At each end of a permanent-magnet rotor a plate closes the core and gives the balancer somewhere to add weight. Centred on the shaft axis, the shaft's seat is 25.05 mm and the laminated core 44 mm in diameter, with magnets round it out to 52 mm; everything turns inside a 54 mm stator bore at up to 4,900 rpm. The core's end leaf may have three bumps, 1.5 mm across and 0.25 mm high, at a radius of 18.5 mm and angles of 30, 150 and 270 degrees. The rotor runs hot. With two to a motor, 6,000 are needed a year.

A plate of ordinary steel would lie across the magnets' ends and short-circuit part of their field. I use stainless 304, which is practically non-magnetic.

It is flat and round, so it is blanked and pierced from 2.5 mm strip. The bore is then reamed to 25 mm, which makes a press fit of 0.05 mm on the shaft; a punched edge alone would not hold that well enough.

The outside is 52 mm. That covers the magnets fully and leaves 1 mm to the stator bore.

Twelve holes of 4 mm stand on a 37 mm circle and take balancing putty, so there is a place for it every 30 degrees. Three of them fall on the bumps of the end leaf, and the plate lies flat on the core without any recess. Between neighbouring holes 5.6 mm of metal remains, and 4 mm toward the bore.

The part in CadQuery (millimetres):

```python
"""Balance plate. Closes the core; its holes take balancing putty."""

import cadquery as cq

CORE_BORE = 25
BALANCE_D, BALANCE_T, BALANCE_CIRCLE, BALANCE_HOLES, BALANCE_HOLE_D = 52, 2.5, 37, 12, 4

result = (
    cq.Workplane("XY")
    .circle(BALANCE_D / 2)
    .circle(CORE_BORE / 2)
    .polarArray(BALANCE_CIRCLE / 2, 0, 360, BALANCE_HOLES)
    .circle(BALANCE_HOLE_D / 2)
    .extrude(BALANCE_T)
)
```
